Front bumper for a 165 kg tracked mower that may meet a post at 1.2 m/s. Origin: the middle hole in the chassis's flat front face; x forward, y sideways, z up.

The face has M8 holes at y 0, ±213 and ±260, all at z 0; bolts are tightened to 10 N m. A lamp hood stands above z 25, reaches x 7 and is 568 mm wide. The tracks' outer edges are at y ±465, well below. Their lugs reach forward to x 3 with a new track, and to x 24 once the idlers have taken up all the slack they can.

The bumper also carries the bracket of the dozer's actuator, on the middle bolt. Its pin is at x 55, z -27, and is pulled forward and down at 45 degrees with up to 2.6 kN.

The whole machine may be no wider than 1,050 mm. It works outdoors all year, and we build 600.

One tube across the front, with its ends turned back, covers the hood and reaches past the tracks' sides without joints. I choose S235 box tube, 40 × 20 × 2, with the 40 mm side upright.

Its front stands 20 mm ahead of the chassis and 13 mm ahead of the hood. Over the ends it measures 1,000 mm, 35 mm beyond each track. The ends run back to x -70, so a glancing post slides off.

The tracks' front corners set that width. A tube of 940 mm would already pass the tracks' sides, but its round bends would leave a new track's lugs, which reach y ±458, 9 mm outside. The 1,000 mm, which the 1,050 mm limit allows, covers the lugs until the idlers have come 11 mm forward; beyond that, a worn track still meets a post first.

The two bends have a 60 mm radius at the tube's middle, three times its 20 mm depth in that plane. They are made on a mandrel to keep the walls from folding in. Once bent and drilled, the tube is painted against rust.

Bolts straight through a hollow tube would crush it. The five 9 mm holes are therefore opened to 14.5 mm in the rear wall only, to let in 14 mm sleeves that bear on the front wall from inside. The middle bolt passes the actuator's pull to the chassis. The post's blow, 165 × 1.2² / 2 = 119 J, remains to be tested.

The part in FreeCAD (millimetres):

```python
"""Bumper. The chassis's front face, x 0 in the brief, lies at x 400 here; y and z are the same."""

import math

import FreeCAD as App
import Part
from FreeCAD import Vector

CLEAR = {3: 3.4, 4: 4.5, 5: 5.5, 6: 6.6, 8: 9, 10: 11, 12: 13.5, 16: 16.5, 20: 21}  # holes for screws
FRONT = 400
BUMPER_H = 40
BUMPER_W = 20
BUMPER_WALL = 2
BUMPER_R = 60
BUMPER_HALF = 500  # so wide that the round bends cover a new track's lugs
BUMPER_END = 330
BUMPER_BOLTS = (-260, -213, 0, 213, 260)
CRUSH_HOLE = 14.5


def rounded_rectangle(centre, width, height, radius):
    """Face across x, width along y and height along z, with round corners."""
    a, b = width / 2 - radius, height / 2 - radius
    arcs = []
    for cy, cz, start in ((a, b, 0), (-a, b, 90), (-a, -b, 180), (a, -b, 270)):
        points = []
        for angle in (start, start + 45, start + 90):
            t = math.radians(angle)
            points.append(centre + Vector(0, cy + radius * math.cos(t), cz + radius * math.sin(t)))
        arcs.append(points)
    edges = []
    for i, points in enumerate(arcs):
        edges.append(Part.Arc(*points).toShape())
        edges.append(Part.LineSegment(points[2], arcs[(i + 1) % 4][0]).toShape())
    return Part.Face(Part.Wire(edges))


def drill(d, depth):
    """Cylinders that run forward from the front face, one at each bolt."""
    return [Part.makeCylinder(d / 2, depth, Vector(FRONT, v, 0), Vector(1, 0, 0)) for v in BUMPER_BOLTS]


x, y = FRONT + BUMPER_W / 2, BUMPER_HALF - BUMPER_W / 2
end = Vector(BUMPER_END, -y, 0)
outer = rounded_rectangle(end, BUMPER_W, BUMPER_H, 2 * BUMPER_WALL)
inner = rounded_rectangle(end, BUMPER_W - 2 * BUMPER_WALL, BUMPER_H - 2 * BUMPER_WALL, BUMPER_WALL)
section = outer.cut(inner).Faces[0]

# One end and its bend, mirrored to the other side, and the straight bar between them
leg = Vector(x - BUMPER_R - BUMPER_END, 0, 0)
pivot = Vector(x - BUMPER_R, BUMPER_R - y, 0)
bend_section = section.translated(leg)
side = [section.extrude(leg), bend_section.revolve(pivot, Vector(0, 0, 1), 90)]
bar_section = bend_section.rotated(pivot, Vector(0, 0, 1), 90)
bar = bar_section.extrude(Vector(0, 2 * (y - BUMPER_R), 0))
other_side = [s.mirror(Vector(0, 0, 0), Vector(0, 1, 0)) for s in side]
bumper = bar.multiFuse(side + other_side).removeSplitter()

bumper = bumper.cut(drill(CLEAR[8], BUMPER_W))
bumper = bumper.cut(drill(CRUSH_HOLE, BUMPER_WALL))

result = bumper
Part.show(result)
```
